Please design the front half of a touch sensor, the nose of a walking toy robot. It guides a plunger and keeps it from falling out.

Measure forward from the seam, on the plunger's axis. The plunger is of clear polycarbonate and 15.6 mm in diameter. Behind that it has a flange of 17.6 mm, whose front face must come to rest at z = 7.5. It moves 2 mm back when pressed, and its 15.6 mm cylinder ends at z = 16 when out. Children press it off centre, up to 5.3 mm from the axis, and it must not jam. Someone may also lift the robot by it, 9 N.

The rear half is a 29.8 mm square of polycarbonate with 1.5 mm walls, and its inside corners have a radius of 2.5 mm. A lip, 0.7 mm thick and 0.6 high, stands on the inner half of its wall. The two are joined for good, and the works should be visible. 20,000 a year.

I mould a clear polycarbonate cup, 29.8 mm square and 12 mm deep with 1.5 mm walls, and weld it ultrasonically to the rear half. A rebate along the seam takes the lip, and a small ridge on its floor melts to make the joint.

The wall alone would guide the plunger over only 1.5 mm. I therefore add a collar that stands 1 mm proud of the front face and runs inward to z = 7.5. Its inner end is the stop for the flange, and it makes the guide 5.5 mm long. Dry polycarbonate on polycarbonate has a friction of about 0.54 to 0.66. For a push 5.3 mm off the axis, the guide must then be longer than 2 × 0.66 × 5.3 = 7.0 mm, so as drawn it is 1.5 mm too short and the plunger can jam. A longer collar cannot make this up: the pressed plunger's cylinder ends at z = 14, which allows a guide of only 6.5 mm. Before the parts are made, the plunger must be changed to acetal, whose friction of at most 0.35 needs 2 × 0.35 × 5.3 = 3.7 mm.

The bore is 15.9 mm, which gives 0.3 mm of play. The flange overlaps the collar by 0.85 mm all round, ample for 9 N. The cup's front edges are rounded to 1.8 mm for small hands. The collar's outer rim, which stands in front of them, is still square and must be rounded to 0.5 mm before the mould is cut. The mould parts at the seam and needs no slides.

The part in build123d (millimetres):

```python
"""Sensor front."""

import math
from build123d import *

DRAFT = 0.6
LIP_H, LIP_PLAY, RIDGE_W, RIDGE_H = 0.6, 0.1, 0.4, 0.3  # step joint and energy director of the ultrasonic welds
SENSOR_W = 29.8
SENSOR_FRONT = 12
SENSOR_WALL = 1.5
SENSOR_R = (4, 1.5)
NOSE_BUTTON_D = 15.6
NOSE_FLANGE = (6, 7.5)


def turned(profile):
    """A solid of revolution about z, from (radius, z) corners."""
    with BuildPart() as solid:
        with BuildSketch(Plane.XZ):
            Polygon(*profile, align=None)
        revolve(axis=Axis.Z)
    return solid.part


def round_room(room, out):
    """The plan of a room, so far out into its wall."""
    length, width, corner = room
    with BuildSketch() as plan:
        RectangleRounded(length + 2 * out, width + 2 * out, corner + out)
    return plan.sketch


def weld_rebate(room, wall):
    """The room for the lip that stands on the rear half. The ridge on its floor is drawn as moulded: it melts into the lip as the seam closes."""
    middle = (wall - LIP_PLAY) / 4
    with BuildPart() as rebate:
        extrude(round_room(room, (wall + LIP_PLAY) / 2), amount=LIP_H)
        for way, mode in ((1, Mode.SUBTRACT), (-1, Mode.ADD)):
            loft([Pos(0, 0, z) * round_room(room, middle + way * width / 2) for z, width in ((LIP_H, RIDGE_W), (LIP_H - RIDGE_H, 0.05))], ruled=True, mode=mode)
    return rebate.part


SENSOR_ROOM = (SENSOR_W - 2 * SENSOR_WALL, SENSOR_W - 2 * SENSOR_WALL, SENSOR_R[0] - SENSOR_WALL)


def sensor_room(depth):
    with BuildPart() as room:
        with BuildSketch():
            RectangleRounded(*SENSOR_ROOM)
        extrude(amount=depth - math.copysign(SENSOR_WALL, depth), taper=DRAFT)
    return room.part


bore = NOSE_BUTTON_D / 2 + 0.15
with BuildPart() as front:
    with BuildSketch():
        RectangleRounded(SENSOR_W, SENSOR_W, SENSOR_R[0])
    extrude(amount=SENSOR_FRONT, taper=DRAFT)
    fillet(front.edges().group_by(Axis.Z)[-1], 1.8)
    add(sensor_room(SENSOR_FRONT), mode=Mode.SUBTRACT)
    add(weld_rebate(SENSOR_ROOM, SENSOR_WALL), mode=Mode.SUBTRACT)
    add(turned([(0, NOSE_FLANGE[1]), (bore + 1.2, NOSE_FLANGE[1]), (bore + 1.3, SENSOR_FRONT - 1), (bore + 1.2, SENSOR_FRONT + 1), (0, SENSOR_FRONT + 1)]))
    Cylinder(bore, 3 * SENSOR_FRONT, mode=Mode.SUBTRACT)

result = front.part
```
